Six of these carry a 6 kg exhibition rover over sand, dust and 40 mm stones; we need thirty a year. Measure from the axis and the wheel's mid-plane, outboard positive.

The drive hub has a hexagon 17 mm across flats that ends at +13, then an M12 stub to +21.5 with a nut 5 mm thick. A fixed bearing cap ends at +7.6, and its ears reach 20.7 mm from the axis. The motor and its holder lie inside the wheel, up to 31 mm from the axis. A leg stands at -45, and nothing may reach past 50 mm radius.

The motor turns at 35 rpm, with 0.88 N m at most, and must give 0.15 m/s. Its 25 mm can, inboard of the wheel, should stay 33 mm off the floor. Four of the wheels also steer on the spot. Knocks reach 60 N sideways and 50 N upward.

At 98 mm across the ribs, 35 rpm gives 0.18 m/s and the motor can rides 36.5 mm up. The drum is 84 mm wide to spread the load on loose ground, with a 2.6 mm wall.

It is crowned: the edges are about 4 mm lower than the middle, so on a hard floor it touches near mid-width and steers with little scrub. Sixteen zigzag ribs, 1.8 mm high at the middle, give grip.

Six round 9 mm spokes bow outboard. Straight ones from hub to rim would hit the cap's ears. The boss is 28 mm across, with a hexagon socket of 17.4 mm and a 3.5 mm web that the nut clamps; its face stays 0.6 mm off the cap.

I sinter it in PA12, which forms the bowed spokes inside the drum without supports or a mould. Bare nylon may slip on a dusty slope; that needs a trial.

CAD program (CadQuery, mm):

```python
"""Wheel."""

import math
import cadquery as cq

Z = cq.Vector(0, 0, 1)
HEX = 17
HEX_Y = 8
HEX_L = 5
STUB_D = 12
CAP_SCREW_X = 16.3
CAP_EAR = 4.4
WHEEL_W, RIM_R, CROWN_R, DRUM_WALL, RIB_H, RIB_W, RIBS, SPOKES, SPOKE_D, WHEEL_WEB = 84, 43.5, 47.2, 2.6, 1.8, 3.4, 16, 6, 9, 3.5
WHEEL_R, SPOKE_BOW = CROWN_R + RIB_H, [(10.6, 10.8), (26, 14.5), (50, 3)]
ZIGZAG = [(-44, 0), (-35, 0), (-24, 9.5), (-8, -9.5), (8, 9.5), (24, -9.5), (35, 0), (44, 0)]


def across(y):
    """The plane at y with the wheel's x and z as its own x and y; it faces -y."""
    return cq.Workplane("XZ", origin=(0, y, 0))


def bore(y, d, depth, lead):
    """A hole that enters at y and runs toward -y, with a lead-in chamfer."""
    return (
        cq.Workplane("XY")
        .polyline([(0, y), (d / 2 + lead, y), (d / 2, y - lead), (d / 2, y - depth), (0, y - depth)])
        .close()
        .revolve(360, (0, 0, 0), (0, 1, 0))
    )


def hexagon(flats):
    """A hexagon at the nut's seat, with a flat toward z; it faces +y."""
    seat = cq.Plane(origin=(0, HEX_Y, 0), xDir=(1, 0, 0), normal=(0, 1, 0))
    return cq.Workplane(seat).polygon(6, 2 * flats / math.sqrt(3))


def barrel(rim, crown):
    """A crowned drum about y."""
    return (
        cq.Workplane("XY")
        .moveTo(rim, -WHEEL_W / 2)
        .threePointArc((crown, 0), (rim, WHEEL_W / 2))
        .lineTo(0, WHEEL_W / 2)
        .lineTo(0, -WHEEL_W / 2)
        .close()
        .revolve(360, (0, 0, 0), (0, 1, 0))
    )


def rib_outline():
    """The zigzag, thickened to the rib's width, as (x, y) corners."""
    line = [cq.Vector(x, y, 0) for y, x in ZIGZAG]
    normals = [(b - a).normalized().cross(Z) for a, b in zip(line, line[1:])]
    mitres = [(m + n) * (RIB_W / 2 / (1 + m.dot(n))) for m, n in zip(normals[:1] + normals, normals + normals[-1:])]
    corners = [p + m for p, m in zip(line, mitres)] + [p - m for p, m in zip(line, mitres)][::-1]
    return [(p.x, p.y) for p in corners]


def around(body, count, start=0.0):
    """Copies of the body, evenly spaced about y."""
    turned = [body.rotate((0, 0, 0), (0, 1, 0), start + 360 / count * k) for k in range(count)]
    ring = turned[0]
    for copy in turned[1:]:
        ring = ring.union(copy)
    return ring


def make_wheel():
    """Crowned drum with zigzag ribs and bowed spokes, about y, the nut's side toward +y."""
    outer = HEX_Y + HEX_L + WHEEL_WEB

    rib = cq.Workplane("XY", origin=(0, 0, RIM_R - 4)).polyline(rib_outline()).close().extrude(12)
    ribs = around(rib, RIBS).intersect(barrel(RIM_R + RIB_H - 0.6, WHEEL_R))

    bow = cq.Workplane("XY").moveTo(*SPOKE_BOW[0]).threePointArc(*SPOKE_BOW[1:])
    start = cq.Plane(origin=bow.val().startPoint().toTuple(), normal=bow.val().tangentAt(0).toTuple())
    spoke = cq.Workplane(start).circle(SPOKE_D / 2).sweep(bow)
    spokes = around(spoke, SPOKES, 180 / SPOKES).intersect(barrel(RIM_R - 1, CROWN_R - 1))

    return (
        barrel(RIM_R, CROWN_R)
        .union(ribs)
        .cut(barrel(RIM_R - DRUM_WALL, CROWN_R - DRUM_WALL))
        .union(spokes)
        .union(across(outer).circle(28 / 2).extrude(outer - HEX_Y))
        .cut(across(HEX_Y + 0.2).circle(CAP_SCREW_X + CAP_EAR + 1).extrude(5))
        .cut(hexagon(HEX + 0.4).extrude(HEX_L))
        .cut(hexagon(HEX + 1.8).extrude(0.7, taper=45))
        .cut(bore(outer, STUB_D + 0.4, WHEEL_WEB, 0.4))
    )


result = make_wheel()
```
